- Deck and rear wall of a round floor robot, 352 mm across. People lean on it.
- Datum: floor z 0, lidar axis x = y = 0, x rearward, mm.
- Chassis towers: seats at z 68, at (-131, ±31), (-86, ±95), (-48, ±56), (116, ±87.8).
- Wheel housings peak at z 73.8, at (-2, ±115).
- Hold down the bin's lid (top z 62) and a bulkhead (x 50 to 52, top z 66).
- Lidar: four ears, top z 63.8, on radius 43.5, the first 65° from straight ahead toward the left (-y), the others every 90° from it; its 66 mm body rises through the deck.
- On top: turret flange, 97.4 across, at z 73; panel and bezel at z 77.2; rear trim in the rim's trough, at z 74.6; three 12 mm keys at x -93, pitch 14.2.
- Under the keys: their board, top z 69.2, with screws at (-93, ±28).
- Front half: a separate bumper, moving 4 mm.
- Tail: bin opening y ±122 up to z 64.5; two 3 mm charge studs at y ±20, z 69.8, pushed with 0.85 N each; a docking receiver, 14 x 5 mm, at y 0, z 69.2. The bin's latch, 12 mm wide at y 0, hooks behind the opening's top edge, up to z 66.1.
- Fan air leaves through the flank.
- 100,000 a year.

The shell has to locate many things and still look clean, so every screw comes from below. PC-ABS is tough enough for a deck that is leaned on, and 100,000 a year pays for a mould with slides.

Walls are 2.2 mm and the rear wall leans in 2°, which releases it from the tool. The eight bosses that sit on the chassis towers are only 7 mm tall; their blind pilots run on into the deck and leave 1 mm of skin, which the panel covers.

Short ribs over the wheel housings stop 0.2 mm above them, so a load on the deck goes straight to the wheels. Two deeper ribs end 0.3 mm above the bin's lid and are notched for the bulkhead's top edge.

Slides form 76 oval vents in each flank and the holes for the charge studs. Six hooks under the deck carry leads; each is moulded through its own window, so they need no slides.

The model, in build123d:

```python
"""Top shell."""

import math
from functools import cache
from build123d import *

def tan(degrees):
    return math.tan(math.radians(degrees))


def polar(r, bearing):
    """The point r from the middle, so many degrees from straight ahead toward the left."""
    return -r * math.cos(math.radians(bearing)), -r * math.sin(math.radians(bearing))


def toward(point, length, angle):
    return point[0] + length * math.cos(math.radians(angle)), point[1] + length * math.sin(math.radians(angle))


def both_sides(*points):
    """Each point on the left, and its twin on the right."""
    return [(x, side * abs(y)) for x, y in points for side in SIDES]


SIDES = (-1, 1)  # left, right
WALL, THIN_WALL, RIB, DRAFT = 2.2, 1.8, 1.5, 0.8
BIG_SCREW = {"d": 2.9, "pilot": 2.4, "boss": 6.2, "grip": 8.2, "clear": 3.2}  # screws for plastics
SMALL_SCREW = {"d": 2.2, "pilot": 1.8, "boss": 4.8, "grip": 5.6, "clear": 2.5}
EAR, SHORT_BOSS = 2, 15.5  # height of the turret's pegs, as thick as its flange; the tallest boss that its pilot hole cores
BODY_R, LEAN, SKIRT_Z, RIM_Z, RIM_W = 176, 2, 20, 79, 1.6
TOP_Z = 80
PANEL_T = 2.8
DECK_Z, DECK_R = TOP_Z - PANEL_T, 155
CEILING_Z = DECK_Z - WALL
TROUGH_Z = 74.6
LEDGE_Z, LEDGE_R = TROUGH_Z - WALL, 166
PANEL_PEGS, PANEL_PEG_D = [(62, 0), (-125, 0)], 5
SHELL_START = 4.3
VENT, VENT_ROWS, VENT_COLUMNS = (4.8, 2.8), 9, 17
VENT_Z, VENT_RISE, VENT_AT, VENT_STEP = 35.5, 4.1, 98, 1.8
TURRET_SEAT_Z, TURRET_SEAT_R, TURRET_PEGS = 73, 49, [polar(43.5, 45 + 90 * k) for k in range(4)]
KEY_X = -93
KEY_D = 12
KEY_PITCH = 14.2
KEYS = [(KEY_X, k * KEY_PITCH) for k in (-1, 0, 1)]
KEY_BOARD_Z = 67.6
KEY_SCREWS = both_sides((KEY_X, 28))
BAY_ARC, BAY_TOP = 44, 64.5
PAD_Y = 20
PAD_Z = 69.8
PAD_X = 174.3
PAD_HEAD = (9, 1.2)
RECEIVER = (14, 5, 11)
RECEIVER_Z = 69.2
LEAD_Z, TAIL_X, TAIL_Y = 73.2, 132, -57  # leads run under the deck, and over the bin along these two lines
LEAD_HOOKS = [(45, TAIL_Y, 90), (80, TAIL_Y, 270), (115, TAIL_Y, 90), (TAIL_X, -36, 180), (TAIL_X, -10, 0), (TAIL_X, 10, 180)]  # x, y, turn
SHELL_POSTS = both_sides((-131, 31), (-86, 95), (-48, 56), (116, 87.8))
SHELL_POST_Z = 68
BOARD_T = 1.6
WHEEL_W = 18
TRACK = 230
HUMP = (-2, 32.5, 39.5)
BULKHEAD_X = (50, 52)
BIN_Z = (11, 57)
COVER_T = 2
COVER_Z = BIN_Z[1] + COVER_T
LID_Z = COVER_Z + 1
LIDAR_SCREWS = [polar(43.5, 65 + 90 * k) for k in range(4)]
LIDAR_EAR_Z = 63.8
FRONT = Plane.YZ  # sketches in (y, z), heights along +x
SIDE = Plane.XZ  # sketches in (x, z), heights along -y


def wall_r(z):
    """Outer radius of the leaning wall."""
    return BODY_R - (z - SKIRT_Z) * tan(LEAN)


def disc(d, x=0, y=0):
    return Face(Wire.make_circle(d / 2, Plane((x, y, 0))))


def discs(d, places):
    return [disc(d, *place) for place in places]


def poly(*points):
    """A polygon; a third number rounds that corner."""
    face = Face(Wire.make_polygon([(p[0], p[1]) for p in points]))
    for x, y, r in (p for p in points if len(p) > 2 and p[2]):
        face = face.fillet_2d(r, [face.vertices().sort_by_distance((x, y, 0))[0]])
    return face if face.normal_at().Z > 0 else -face


def rect(x0, x1, y0, y1, r=0):
    return poly((x0, y0, r), (x1, y0, r), (x1, y1, r), (x0, y1, r))


def panel(w, h, x=0, y=0, r=0):
    return rect(x - w / 2, x + w / 2, y - h / 2, y + h / 2, r)


def hull(*circles):
    """The outline drawn taut round circles (x, y, r)."""
    ways = [(math.cos(math.radians(a + 0.3)), math.sin(math.radians(a + 0.3))) for a in range(360)]
    outer = [max(circles, key=lambda c: c[0] * u + c[1] * v + c[2]) for u, v in ways]
    chain = [c for c, before in zip(outer, outer[-1:] + outer) if c != before]
    pairs = list(zip(chain, chain[1:] + chain[:1]))
    normals = [math.degrees(math.atan2(b[1] - a[1], b[0] - a[0]) - math.acos((a[2] - b[2]) / math.dist(a[:2], b[:2]))) for a, b in pairs]
    edges = []
    for (a, b), before, after in zip(pairs, normals[-1:] + normals, normals):
        edges.append(Edge.make_three_point_arc(*[toward(a, a[2], before + (after - before) % 360 * k / 2) for k in range(3)]))
        edges.append(Edge.make_line(toward(a, a[2], after), toward(b, b[2], after)))
    return Face(Wire(edges))


def oval(w, h, x=0, y=0):
    r = min(w, h) / 2
    return hull((x - w / 2 + r, y - h / 2 + r, r), (x + w / 2 - r, y + h / 2 - r, r))


def prisms(z0, z1, *sketches, draft=DRAFT, on=Plane.XY):
    """Sketches at height z0, extruded to z1; their sides lean in on the way."""
    way, solids = Vector(0, 0, math.copysign(1, z1 - z0)), []
    for face in (face for sketch in sketches for face in sketch.faces()):
        solid = extrude(Pos(0, 0, z0) * face, amount=abs(z1 - z0), dir=way, mode=Mode.PRIVATE).solid()
        if draft:
            solid = solid.draft([f for f in solid.faces() if abs(f.normal_at().Z) < 0.01], Plane((0, 0, z0), z_dir=way), draft)
        solids.append(on * solid)
    return solids


def block(z0, z1, sketch, draft=DRAFT, on=Plane.XY):
    return prisms(z0, z1, sketch, draft=draft, on=on)[0]


def pad(z0, z1, *sketches, draft=DRAFT, on=Plane.XY):
    """A drafted extrusion from its root z0 to its tip z1."""
    add(prisms(z0, z1, *sketches, draft=draft, on=on))


def pocket(z0, z1, *sketches, draft=DRAFT, on=Plane.XY):
    """A drafted cut from its mouth z0 to its floor z1."""
    add(prisms(z0, z1, *sketches, draft=draft, on=on), mode=Mode.SUBTRACT)


def plate(z0, z1, *sketches, on=Plane.XY):
    pad(z0, z1, *sketches, draft=0, on=on)


def pierce(z0, z1, *sketches, on=Plane.XY):
    pocket(z0, z1, *sketches, draft=0, on=on)


def revolved(*profile):
    """A profile of (r, z) turned about z."""
    return revolve(Plane.XZ * poly(*profile), Axis.Z, mode=Mode.PRIVATE).solid()


def turn(*profile, at=((0, 0),), on=Plane.XY, mode=Mode.ADD):
    solid = revolved(*profile)
    add([on * Pos(x, y) * solid for x, y in at], mode=mode)


def boss_field(*groups, on=Plane.XY):
    """Screw bosses with their pilot holes, from groups of (root, top, places, screw); tall ones are cored from behind."""
    bodies, holes = [], []
    for root, top, at, screw in groups:
        way, high, r, pilot = math.copysign(1, top - root), abs(top - root), screw["boss"] / 2, screw["pilot"] / 2
        depth = screw["grip"] if high > SHORT_BOSS else max(high, screw["grip"])
        body = revolved((0, root - way / 2), (r + high * tan(1), root - way / 2), (r, top), (0, top))
        cores = [revolved((0, top), (pilot + 0.3, top), (pilot, top - way * 0.3), (pilot - depth * tan(DRAFT), top - way * depth), (0, top - way * depth))]
        if high > SHORT_BOSS:
            end, back = top - way * (depth + RIB), root - way * WALL
            cores.append(revolved((0, back), (r - 1.4 + abs(end - back) * tan(1), back), (r - 1.4, end), (0, end)))
        bodies += [on * Pos(x, y) * body for x, y in at]
        holes += [on * Pos(x, y) * core for x, y in at for core in cores]
    add(bodies)
    add(holes, mode=Mode.SUBTRACT)


def snap_hook(under, catch, slope, width=9, t=1.5, barb=0.8):
    """A hook that stands on a plate and catches toward +x, and the window through which its barb is moulded."""
    lean, nose = (catch - under) * tan(DRAFT), catch + barb * slope
    sides = block(under, nose + 4, panel(20, width))
    hook = poly((-t - lean, under), (-lean, under), (0, catch), (barb, nose), (barb - 0.02, nose + 0.5), (-0.4, nose + 2.6), (lean - t, nose + 2.6))
    window = poly((-lean, under), (barb + 1, under), (barb + 0.5, nose), (barb, nose), (0, catch))
    return [(block(-width, width, outline, 0, SIDE) & sides).solid() for outline in (hook, window)]


def rim_profile(inner_r, under):
    """The wall's top: its rim, and the floor of the trough inside it."""
    top = wall_r(RIM_Z)
    return [(wall_r(RIM_Z - 0.5), RIM_Z - 0.5), (top - 0.5, RIM_Z), (top - RIM_W, RIM_Z), (top - RIM_W - 0.15, TROUGH_Z), (inner_r, TROUGH_Z), (inner_r, under),
            (wall_r(under) - WALL, under), (BODY_R - WALL, SKIRT_Z)]


def vent_holes():
    """Staggered ovals, as the slide that forms them sees them."""
    for row in range(VENT_ROWS):
        for column in range(1 - row % 2, VENT_COLUMNS, 2):
            z, bearing = VENT_Z + row * VENT_RISE, VENT_AT + column * VENT_STEP
            centre = Plane((polar(wall_r(z), bearing)[0], z, 0))
            yield Face(Wire([Edge.make_ellipse(VENT[0] / 2 * math.sin(math.radians(bearing)), VENT[1] / 2, centre)]))


def lead_hooks():
    """Hooks under the deck, open to alternate sides, and the windows through which they are moulded."""
    hook, window = snap_hook(0, DECK_Z - LEAD_Z + 1.8, 0, width=6, barb=7)
    places = [Pos(x, y, DECK_Z) * Rot(0, 0, way) * Pos(-3.5, 0) * Rot(180, 0, 0) for x, y, way in LEAD_HOOKS]
    return [place * hook for place in places], [place * window for place in places]


@cache
def make_top_shell():
    hooks, windows = lead_hooks()
    seat_under, ledge_under, bay_y = TURRET_SEAT_Z - WALL, LEDGE_Z - WALL, -polar(BODY_R, BAY_ARC)[1]
    with BuildPart() as shell:
        turn((BODY_R, SKIRT_Z), *rim_profile(DECK_R - 1, LEDGE_Z))
        pocket(SKIRT_Z, LEDGE_Z, rect(-200, SHELL_START + 0.7, -200, 200))
        pocket(RIM_Z, LEDGE_Z, rect(-200, SHELL_START + 0.1, -200, 200))
        pocket(SKIRT_Z, BAY_TOP, rect(110, 200, -bay_y, bay_y))
        plate(ledge_under, LEDGE_Z, (disc(2 * LEDGE_R) - disc(2 * DECK_R - 2 * WALL + 0.2)) & rect(-200, 6, -200, 200))
        turn((34, seat_under), (TURRET_SEAT_R + 2, seat_under), (TURRET_SEAT_R + WALL, CEILING_Z), (DECK_R - WALL, CEILING_Z),
             (DECK_R - WALL + 0.1, LEDGE_Z), (DECK_R + 0.15, LEDGE_Z), (DECK_R, DECK_Z), (TURRET_SEAT_R + 0.2, DECK_Z),
             (TURRET_SEAT_R, TURRET_SEAT_Z), (34, TURRET_SEAT_Z))
        # Blinds behind the gaps at the bumper's ends
        plate(ledge_under, LEDGE_Z, *[rect(-7, 6, side * 160, side * 170.6) for side in SIDES])
        pad(ledge_under, 29, *[rect(-7, 6, side * 168.2, side * 170.6) for side in SIDES])
        # Ribs that keep the bin down and hold the bulkhead's top
        pad(CEILING_Z, LID_Z + COVER_T + 0.3, *[rect(44, 132, y - RIB / 2, y + RIB / 2) for y in (-72, 47)])
        pocket(LID_Z, 66.1, rect(BULKHEAD_X[0] - 0.2, BULKHEAD_X[1] + 0.2, -80, 80))
        # Ribs that pass a load on the deck straight to the wheel housings
        pad(CEILING_Z, HUMP[1] + HUMP[2] + THIN_WALL + 0.2, *[panel(RIB, WHEEL_W, HUMP[0], side * TRACK / 2) for side in SIDES])
        # All screws go in from below, so the panel stays on for a repair
        boss_field((CEILING_Z, SHELL_POST_Z, SHELL_POSTS, BIG_SCREW), (seat_under, LIDAR_EAR_Z, LIDAR_SCREWS, BIG_SCREW),
                   (CEILING_Z, KEY_BOARD_Z + BOARD_T, KEY_SCREWS, SMALL_SCREW))
        add(hooks)
        add(windows, mode=Mode.SUBTRACT)
        pad(TURRET_SEAT_Z, TURRET_SEAT_Z + EAR, *discs(2.8, TURRET_PEGS), draft=3)
        pad(DECK_Z, RIM_Z, *discs(PANEL_PEG_D, PANEL_PEGS), draft=5)
        pierce(seat_under, DECK_Z, *discs(KEY_D + 0.6, KEYS))
        # Lands for the charge pads, and the docking receiver's hole
        pads = [(side * PAD_Y, PAD_Z) for side in SIDES]
        pad(171.6, PAD_X, *discs(PAD_HEAD[0] + 0.2, pads), draft=3, on=FRONT)
        pierce(168, 177, *discs(2.96, pads), oval(RECEIVER[0] + 0.1, RECEIVER[1] + 0.1, 0, RECEIVER_Z), on=FRONT)
        vents = prisms(130, 180, *vent_holes(), draft=0, on=SIDE)
        add(vents + [vent.mirror(Plane.XZ) for vent in vents], mode=Mode.SUBTRACT)
    return shell.part


result = make_top_shell()
```
